Between a gearbox's central pinion and each axle gear run two idlers in a row, and one design must serve in both places. That makes 16,000 a year.

Take the idler's own axis as datum, a fixed 2 mm steel pin. All teeth are module 0.5 with a 20° pressure angle. The inner idler meshes with a 10-tooth nylon pinion, shifted by 0.3 module, at 7.65 mm. The two idlers stand 10 mm apart. The outer one meshes with a 36-tooth gear at 14 mm.

The housing's thrust bosses, 4.2 mm across, face each other 3.85 mm apart. Speed is up to 180 rpm. If one wheel takes all the stalled torque, the teeth carry 6 N. The box is greased.

The three centre distances all lead to 20 teeth, so one gear does fit both places. At this number moulding is the cheap way, and acetal runs on steel pins with little friction and hardly swells.

The teeth are 3 mm wide. Under 6 N the root stress is about 6 / (3 × 0.5 × 0.32) = 13 MPa, low for acetal. They are 0.06 mm thin for backlash.

A 4.2 mm hub stands 0.25 mm proud on both faces, so that it and not the teeth rubs on the housing. The whole is 3.5 mm long and has 0.35 mm of float. The bore is 2.1 mm.

On one face the raised land is widened to 7.4 mm. Three pin gates sit there on a 6 mm circle, so their marks lie outside the 4.2 mm boss and can't scrape on it.

CAD program (build123d, mm):

```python
"""Idler. Runs free on its pin"""

import math
from build123d import *

LEAD_IN = 0.3
MODULE = 0.5
PRESSURE_ANGLE = 20
BACKLASH = 0.06
PINION_BACKLASH = 0.03  # room for the nylon to swell
IDLER_TEETH = 20
GEAR_W = 3
GEAR_LAND = 0.25
IDLER_HUB_D = 4.2
PIN_D = 2
PIN_RUN = 0.1  # the pinion's contact ratio is 1.3, and 1.07 with all play taken up, of the gears on their pins and of the pins in the housing
IDLER_GATES_D = 6
GATE_RIM = 0.7
ON_BASE = (Align.CENTER, Align.CENTER, Align.MIN)


def bore(at, diameter, z_mouth, z_end, lead_in=LEAD_IN, draft=0.0):
    """A cored hole with a lead-in of that length at its mouth. Draft widens it toward the mouth."""
    depth = abs(z_end - z_mouth)
    r = diameter / 2 + (depth - lead_in) * math.tan(math.radians(draft))
    mouth = [(r + min(lead_in, LEAD_IN), 0), (r, lead_in)] if lead_in else [(r, 0)]
    section = Face(Wire.make_polygon([(x, 0, z) for x, z in ((0, 0), *mouth, (diameter / 2, depth), (0, depth))]))
    return Plane((*at, z_mouth), z_dir=(0, 0, math.copysign(1, z_end - z_mouth))) * Solid.revolve(section, 360, Axis.Z)


def gear_outline(teeth, module=MODULE, shift=0.0, ease=0.0):
    """Involute spur teeth, with one tooth on +x; ease sets the whole outline in, for draft. A shifted pinion leaves most of the backlash to its wheel."""
    pitch, alpha = module * teeth / 2, math.radians(PRESSURE_ANGLE)
    base, root, tip = pitch * math.cos(alpha), pitch + (shift - 1.25) * module, pitch + (shift + 1) * module
    thickness = module * (math.pi / 2 + 2 * shift * math.tan(alpha)) - (PINION_BACKLASH if shift else BACKLASH)

    def involute(r):
        angle = math.acos(min(base / r, 1))
        return math.tan(angle) - angle

    def flank(r, tooth, side):
        half = thickness / (2 * pitch) + involute(pitch) - involute(r)
        angle = 2 * math.pi * tooth / teeth + side * (half - ease / r)
        return (r - ease) * math.cos(angle), (r - ease) * math.sin(angle)

    start = max(base, root)
    with BuildSketch() as outline:
        with BuildLine():
            for k in range(teeth):
                for side in (-1, 1):
                    ThreePointArc(*[flank(r, k, side) for r in (start, pitch, tip)])
                    if root < base:
                        Line(flank(root, k, side), flank(base, k, side))
                Line(flank(tip, k, -1), flank(tip, k, 1))
                Line(flank(root, k, 1), flank(root, k + 1, -1))
        make_face()
    return outline.sketch


teeth, length = gear_outline(IDLER_TEETH), GEAR_W + 2 * GEAR_LAND
with BuildPart() as idler:
    extrude(Plane.XY.offset(GEAR_LAND) * teeth, amount=GEAR_W)
    Cylinder(IDLER_GATES_D / 2 + GATE_RIM, GEAR_LAND, align=ON_BASE)
    Cylinder(IDLER_HUB_D / 2, length, align=ON_BASE)
    add(bore((0, 0), PIN_D + PIN_RUN, length, 0), mode=Mode.SUBTRACT)

result = idler.part
```
